A 2.2 kg battery lies on a robot's floor and must stay there when the van brakes or the robot is dropped on its side. Datum: the floor's top and the battery's middle.

- Battery: 151 mm across the robot, 94 along it, 65 high.
- Foam pad on top of it: 140 x 30 x 8 mm, long side across; squeezed by 2.6 mm it presses with about 170 N.
- Floor: two M4 studs at ±89 across, standing 10.8 mm up.
- Deck: underside at 87.6 mm. Two 5 mm motor leads cross over the battery on adhesive clips and need about 8 mm of height and a flat seat.
- Shock: 5 g upward or sideways; stops on the floor hold the battery fore and aft.
- It comes off from above, with one hand tool, at each battery change.
- 200 a year.

At 5 g the battery pulls with 2.2 x 9.81 x 5 = 108 N. The pad's 170 N covers that, provided the strap holds it squeezed. So the inside height is fixed: 65 + 8 - 2.6 = 70.4 mm.

I fold a hat from 2 mm DC01, 45 mm wide, laser-cut and zinc plated. Taken as a simple beam, its top sees at most 3,650 N mm / 30 mm³ = 122 MPa from the pad. Such a beam would also bow by 1.03 mm under 170 N, averaged over the pad, and that is squeeze lost. If the foam's force falls in step, 170 / (1 + 1.03 / 2.6) = 122 N remain, still above the battery's 108 N; the bent corners stiffen the top and leave more. The legs stand 154 mm apart inside, 1.5 mm clear of the battery at each end, and limit its sideways travel.

The feet reach out to 97 mm and lie flat on the floor, so tightening two lock nuts until they touch gives the right squeeze without a gauge. Before that, the studs still stand 6 mm through the feet, enough to start the nuts. The holes are slots, 2 mm longer than wide, for the scatter of four bends. The flat top, at 72.4 mm, carries the lead clips below the deck.

The model, in CadQuery:

```python
"""Battery strap.

x = y = 0 is the battery's middle, and y runs across the robot. z = 0 is the ground, 29.2 below the floor's top.
"""

import cadquery as cq

SHEET = 1.2  # the robot's floor
THICK = 2  # the strap
CLEAR = {3: 3.4, 4: 4.5, 5: 5.5, 6: 6.6}  # clearance holes, ISO 273
SLOT_PLAY = 2  # a screw slot is so much longer than wide, for the scatter of bends
BELLY = 28
FLOOR = BELLY + SHEET
BATTERY = (94, 151, 65)
PAD, PAD_SQUEEZE = (30, 140, 8), 2.6  # it presses with about 170 N
STRAP_W, STRAP_HALF, STRAP_FOOT, STRAP_STUD_Y = 45, BATTERY[1] / 2 + 1.5, 97, 89
STRAP_TOP = FLOOR + BATTERY[2] + PAD[2] - PAD_SQUEEZE

right = [
    (STRAP_HALF, STRAP_TOP),
    (STRAP_HALF, FLOOR),
    (STRAP_FOOT, FLOOR),
    (STRAP_FOOT, FLOOR + THICK),
    (STRAP_HALF + THICK, FLOOR + THICK),
    (STRAP_HALF + THICK, STRAP_TOP + THICK),
]
left = [(-y, z) for y, z in reversed(right)]


def at_bend(edge):
    return abs(edge.Center().y) < STRAP_STUD_Y


def inside(edge):
    return FLOOR + THICK / 2 < edge.Center().z < STRAP_TOP + THICK / 2


strap = (
    cq.Workplane("YZ")
    .polyline(right + left)
    .close()
    .extrude(STRAP_W / 2, both=True)
    .edges("|X")
    .filter(lambda e: at_bend(e) and inside(e))
    .fillet(THICK)
    .edges("|X")
    .filter(lambda e: at_bend(e) and not inside(e))
    .fillet(2 * THICK)
)

slots = (
    cq.Workplane("XY", origin=(0, 0, FLOOR))
    .pushPoints([(0, -STRAP_STUD_Y), (0, STRAP_STUD_Y)])
    .slot2D(SLOT_PLAY + CLEAR[4], CLEAR[4], 90)
    .extrude(THICK)
)

result = strap.cut(slots)
```
